Carries a mixer shaft above a resin valve. Datum: the valve block's top, on the shaft's axis.
- The valve block and the motor lantern above are 70 x 66 mm; the lantern's face is at 102 mm. Four M6 screws on 56 x 52 mm clamp the stack from the lantern into the valve block.
- Shaft 12 mm, up to 5,000 rpm, in two 12 x 32 x 10 bearings with lower faces at 40 and 86 mm. A spacer, 31.9 mm outside and 36 mm long, stands between their outer rings, and a 32 mm spigot on the lantern holds the upper one down.
- Two 22 mm shaft seals lie in the valve block, the upper one 2 mm below its top, and must be kept in.
- Resin that passes the seals must not reach the bearings. The shaft has a 4.2 mm cross hole at 14 mm, for a pin that holds it during service.
- An air cylinder bolts to the front face with M4 screws on the centre line at 27 and 72 mm; up to 370 N, vertical, 14 mm in front of the face.
- 40 a year.

Resin reaches this piece only if a seal leaks, so it can be aluminium: a 70 x 66 x 102 mm block of 6061, milled from both ends and anodised.

The 32 mm bore runs 62 mm down from the top to a shoulder at 40 mm. Both bearings sit in that one bore, so they line up. Below it a 24 mm chamber ends in a 10 mm floor with a 13 mm hole for the shaft. A 2 mm spigot under the floor centres the housing in the seal bore and keeps the seals in.

Leaked resin collects in the chamber and leaves by a 4.5 mm weep hole at 14 mm, well below the bearings. The hole lines up with the shaft's cross hole, so the service pin goes through it.

The clamp holes would be 102 mm deep at 6.6 mm. I open the upper 62 mm to 8.5, which leaves 40 mm to drill true. The cylinder's moment, 370 N x 14 mm, puts about 115 N on an M4 thread.

The model, in build123d:

```python
"""Bearing housing."""

from build123d import *

RIGHT = (1, 0, 0)
BACK = (0, 1, 0)
FRONT = (0, -1, 0)
UP = (0, 0, 1)
BOTH, CUT = (-1, 1), Mode.SUBTRACT


def grid(dx, dy, x=0, y=0):
    return [(x + i * dx / 2, y + j * dy / 2) for i in BOTH for j in BOTH]


CLEAR = {3: 3.4, 4: 4.5, 5: 5.5, 6: 6.6, 8: 9, 10: 11}  # ISO 273, medium
PITCH = {3: 0.5, 4: 0.7, 5: 0.8, 6: 1, 8: 1.25, 10: 1.5, 12: 1.75, 16: 2}
BEARINGS = {"6201": (12, 18.4, 32, 10), "6805": (25, 28.8, 37, 7)}  # bore, inner ring, outside, width
HOUSING_Z = 1018
LANTERN_Z = 1120
BODY = (70, 66)
BODY_SCREWS = grid(56, 52)
SPIGOT = 2
MIXER_BEARING_Z = (1058, 1104)
SEAL = (12, 22, 5)
WEEP_Z = 1032
TWIN_SCREW_Z = (1045, 1090)


def plane(x=0, y=0, z=0, normal=UP, across=None):
    """A sketch plane; its x runs along the piece's x, or along y where it faces sideways."""
    return Plane((x, y, z), x_dir=across or (BACK if abs(tuple(normal)[0]) > 0.99 else RIGHT), z_dir=normal)


def at(x=0, y=0, z=0, normal=UP, across=None):
    return plane(x, y, z, normal, across).location


def on(points, z=0, normal=UP):
    """Places for screws or holes at points of a level face."""
    return [at(x, y, z, normal) for x, y in points]


def rects(base, w, h, points=((0, 0),), r=0, bevel=0):
    with BuildSketch(base) as sketch:
        with Locations(*points):
            RectangleRounded(w, h, r) if r else Rectangle(w, h)
        if bevel:
            chamfer(sketch.vertices(), bevel)
    return sketch.sketch


def circles(base, d, points=((0, 0),), bore=0):
    with BuildSketch(base) as sketch:
        with Locations(*points):
            Circle(d / 2)
            if bore:
                Circle(bore / 2, mode=Mode.SUBTRACT)
    return sketch.sketch


def level(z):
    return Plane.XY.offset(z)


def holes(places, d, depth):
    with Locations(*places):
        Cylinder(d / 2, depth, align=(Align.CENTER, Align.CENTER, Align.MAX), mode=CUT)


def tapped_holes(places, d, depth, pitch=None):
    """Blind threads, with the tap drill's run-out below them."""
    pitch = pitch or PITCH[d]
    holes(places, d, depth)
    holes(places, round(d - pitch + 0.01, 1), depth + 2 * pitch)


t = LANTERN_Z - HOUSING_Z
with BuildPart() as housing:
    extrude(rects(level(0), *BODY, r=2), t)
    extrude(circles(level(0), SEAL[1] - 0.04), -SPIGOT)
    holes([at(0, 0, t)], BEARINGS["6201"][2], LANTERN_Z - MIXER_BEARING_Z[0])
    holes([at(0, 0, t)], 24, t - 10)
    holes([at(0, 0, t)], 13, t + SPIGOT)
    holes(on(BODY_SCREWS, t), CLEAR[6], t)
    holes(on(BODY_SCREWS, t), 8.5, t - 40)
    tapped_holes([at(0, -BODY[1] / 2, z - HOUSING_Z, FRONT) for z in TWIN_SCREW_Z], 4, 10)
    holes([at(BODY[0] / 2, 0, WEEP_Z - HOUSING_Z, RIGHT)], 4.5, BODY[0] / 2)  # weep hole

result = housing.part
```
